We need a piston for a small double-acting gripper cylinder with return springs. Measure down from the cylinder's ceiling, with the piston up.
- Bore 44 mm, true down to 17.6; an air port opens in its wall from 0.25 to 2.75, and the seal must stay below it.
- Stroke 8.6 mm, ended by a stop ring at 19.1, 35.4 to 40 mm across.
- Rod 11.91 mm, shoulder at 7.5, then a 7.98 mm pilot 2.8 long with an M5 thread. Air must not leak along it. An M5 screw clamps the piston to it from below, through a washer 20 mm across and 2.5 thick.
- Two springs push up at 3.0: one 34.5 mm outside, one 27 outside and 22 inside; 287 to 421 N together.
- Carries a 43 × 38 × 1.5 ring magnet for switches in the wall.
- Up to 6.5 bar on either side, 100 °C, 600 a year.

The stop ring and the stroke leave 10.5 mm of height, and everything shares it. Springs push from inside: a pocket 35.4 mm across and 7.5 mm deep takes both, round a 21.4 mm hub that centres the inner one. A 2.5 mm web remains above them.

The rim is 43.7 mm across and carries a guide band, then the seal, then the magnet on a step at the crown. The band sits low but stays in the true bore at the bottom of the stroke. The seal groove ends 2.85 mm below the top, just clear of the port. A boss 0.5 mm high meets the ceiling, so air can spread over the crown at once.

Inside the hub, a second O-ring seals on the rod. It is 7075-T6 for low moving mass, turned from bar and hard anodised, with the pilot bore masked to keep its fit.

CAD program (FreeCAD, mm):

```python
"""Piston; z = 0 on its lower face, 10.5 mm below the cylinder's ceiling with the piston up, and +z points to the ceiling."""

import FreeCAD as App
import Part
from FreeCAD import Vector

EDGE = 0.2
LEAD = 0.3
BORE_D = 44
ROD_GROOVE_D = 14.4
SEAL_GROOVE_W = 2
PILOT_D = 8
PILOT_L = 2.8
PISTON_H, PISTON_PLAY, PISTON_BOSS_D, PISTON_BOSS_H = 10.5, 0.3, 20, 0.5
PISTON_GROOVE_D = 40.6
PISTON_GROOVE_W = 2.65
PISTON_GROOVE_Z = 5
BAND_W = 2.5
BAND_T = 1.55
BAND_Z = 1.5
BAND_PLAY = 0.06
MAGNET_BORE = 38
MAGNET_T = 1.5
GLUE_GAP = 0.25
SPRING_SEAT_D, PISTON_SEAT = 35.4, 7.5  # with room for the coil to swell
HUB_D, HUB_BORE, HUB_GROOVE_Z = 21.4, 12.1, 6  # the hub centres the inner spring and is sealed on the rod
MAGNET_Z = PISTON_H - PISTON_BOSS_H - MAGNET_T
BAND_GROOVE_D = BORE_D - 2 * BAND_T - BAND_PLAY
HUB_FLOOR = PILOT_L + EDGE


def turned(*points):
    """Solid turned about z from a closed profile of (radius, z) points."""
    corners = [Vector(r, 0, z) for r, z in points]
    profile = Part.Face(Part.makePolygon(corners + corners[:1]))
    return profile.revolve(Vector(0, 0, 0), Vector(0, 0, 1), 360)


def groove(diameter, z, width):
    """Ring that cuts a groove into the rim, down to the given diameter."""
    return turned((diameter / 2, z), (BORE_D / 2, z), (BORE_D / 2, z + width), (diameter / 2, z + width))


rim, step, crown = (BORE_D - PISTON_PLAY) / 2, (MAGNET_BORE - GLUE_GAP) / 2, PISTON_H - PISTON_BOSS_H
pocket, hub, socket, pilot = SPRING_SEAT_D / 2, HUB_D / 2, HUB_BORE / 2, PILOT_D / 2
piston = turned((pilot, 0), (rim - LEAD, 0), (rim, LEAD), (rim, MAGNET_Z - LEAD), (rim - LEAD, MAGNET_Z), (step, MAGNET_Z),
                (step, crown - LEAD), (step - LEAD, crown), (PISTON_BOSS_D / 2 + PISTON_BOSS_H, crown), (PISTON_BOSS_D / 2, PISTON_H),
                (socket + LEAD, PISTON_H), (socket, PISTON_H - LEAD), (socket, HUB_FLOOR), (pilot + LEAD, HUB_FLOOR),
                (pilot, HUB_FLOOR - LEAD))

# Spring seat round the hub
piston = piston.cut(turned((hub - LEAD, 0), (pocket + LEAD, 0), (pocket, LEAD), (pocket, PISTON_SEAT), (hub, PISTON_SEAT), (hub, LEAD)))

# Grooves for the guide band, the piston seal and the hub seal
piston = piston.cut(groove(BAND_GROOVE_D, BAND_Z, BAND_W))
piston = piston.cut(groove(PISTON_GROOVE_D, PISTON_GROOVE_Z, PISTON_GROOVE_W))
piston = piston.cut(Part.makeCylinder(ROD_GROOVE_D / 2, SEAL_GROOVE_W, Vector(0, 0, HUB_GROOVE_Z)))

result = piston
Part.show(result)
```
